Please design the upright bar that steadies 25 wafers of 200 mm, by their edges, in a carried pod. Heights are from the door's top, distances from the wafers' centre, with the door shut and the links unsprung.

- Wafers: 25.4 to 177.8 mm up. The contact face aims for 97.5 mm; the springy links give way.
- Two links: 3 mm rods across 4.4 mm slots, 103.65 mm out, 42.8 and 162.8 mm up.
- Wheel: 3 mm axle, 103.65 mm out, 5 mm up, between cheeks 4.3 mm apart.
- Frame stop: 187.9 mm up, allowing about 2.6 mm of extra lift.

The rising door lifts the wheel, and the links swing the bar inward. With the door out it hangs, its back resting on the slots' ends, 3.05 mm outward of the rods. A wafer standing proud must not catch on it as the cassette passes.

Wafers push back with 12 N at most. No metal, silicone or coating is allowed. It is dried at 60 °C. Assembly is by hand, 10,000 a year.

The bar touches the wafers' edges and may carry no coating, so I mould it in unfilled PEEK, which resists wear and can flex in snap seats.

It is 4 mm thick, to run freely in the links' slots and between the wheel's cheeks. From contact face to back it measures 9.2 mm. Even with all 12 N between the rods it bends only 5 × 12 × 120³ / (384 × 3,700 × 260) ≈ 0.3 mm, so the wafers share the push.

The links' seats open upward and the wheel's downward, so working loads press the rods home against solid material. A 1.4 mm jaw behind each rod only keeps it in. A slit frees the jaw, and snapping past the 2.2 mm throat strains it by 3 × 1.4 × 0.8 / (2 × 11.7²) ≈ 1.2%.

The face's lowest 15 mm slopes back by 2.5 mm, to nudge a proud wafer inward. The mould parts at one flat side, which keeps the parting line off the contact face.

The part in CadQuery (millimetres):

```python
"""Retainer bar. Lying on its side: x here is the distance from the wafers' centre, y the height over the load port, which is 20.7 mm below the door's top, and z runs through the bar's thickness. The links push down into two forks that open upward, the wheel up into one that opens downward."""

import cadquery as cq
from math import cos, radians, sin, sqrt, tan

RIB_DRAFT = 0.5
PLAY = 0.3  # of moulded running fits
SEAT = 20.7  # the cassette stands so high over the port
WAFER_D = 200
PIVOT_Y = 121.5
PIVOT_ZS = (70, 190)
LINK_L = 19
ROD_D = 3
LINK_SHUT = 70
ROD_Y, ROD_DROP = PIVOT_Y - LINK_L * sin(radians(LINK_SHUT)), LINK_L * cos(radians(LINK_SHUT))
OVERTRAVEL = 2.5  # of the bar past the wafers' edge; play takes 0.5 of it, and the links' beams spring by the rest, at 3.5 N/mm
BAR_T = 4
BAR_TOP = 206
BAR_LEAD = (2.5, 15)
WHEEL_D = 10
JAW_T, JAW_L, BARB, MOUTH_L, GATEWAY = 1.4, 10, 0.8, 4, 4  # the snap forks of bar and frame
BAR_BACK = (ROD_D + PLAY) / 2 + JAW_T  # behind the rods
WHEEL_Z = SEAT + WHEEL_D / 2


def fork():
    """The cut that leaves a snap seat for a rod, open toward -y, with a gateway toward +x.
    The load goes into the seat's solid back and its lip on -x; the jaw on +x only keeps the rod in."""
    seat, lip, beyond = (ROD_D + PLAY) / 2, (ROD_D - BARB) / 2, -MOUTH_L - GATEWAY
    slit, slit_end = seat - JAW_T, JAW_L - JAW_T / 2
    outline = (
        cq.Workplane("XY")
        .moveTo(-seat, beyond)
        .lineTo(BAR_BACK + JAW_T, beyond)
        .lineTo(BAR_BACK + JAW_T, -MOUTH_L)
        .lineTo(seat + 0.4, -MOUTH_L)
        .lineTo(lip, -seat - 0.5)
        .lineTo(lip, -seat)
        .lineTo(seat, -seat)
        .lineTo(seat, slit_end)  # a slit frees the jaw
        .threePointArc((seat - JAW_T / 2, JAW_L), (slit, slit_end))
        .lineTo(slit, sqrt(seat**2 - slit**2))
        .threePointArc((-seat, 0), (-lip, -sqrt(seat**2 - lip**2)))
        .lineTo(-lip, -seat - 0.5)
        .lineTo(-seat, -MOUTH_L)
        .close()
        .val()
    )
    # the draft widens the cut toward +z
    wide = outline.offset2D(BAR_T * tan(radians(RIB_DRAFT)), "intersection")[0]
    return cq.Workplane(obj=cq.Solid.makeLoft([outline, wide.moved(cq.Location((0, 0, BAR_T)))]))


face, foot, back = WAFER_D / 2 - OVERTRAVEL, WHEEL_Z - MOUTH_L + 0.2, ROD_Y + BAR_BACK
bar = (
    cq.Workplane("XY")  # its foot is cut back, for a wafer that stands proud
    .polyline([(face + BAR_LEAD[0], foot), (back, foot), (back, BAR_TOP), (face, BAR_TOP), (face, foot + BAR_LEAD[1])])
    .close()
    .extrude(BAR_T, taper=RIB_DRAFT)
)
bar = bar.cut(fork().translate((ROD_Y, WHEEL_Z, 0)))
for z in PIVOT_ZS:
    bar = bar.cut(fork().mirror("XZ").translate((ROD_Y, z - ROD_DROP, 0)))

result = bar
```
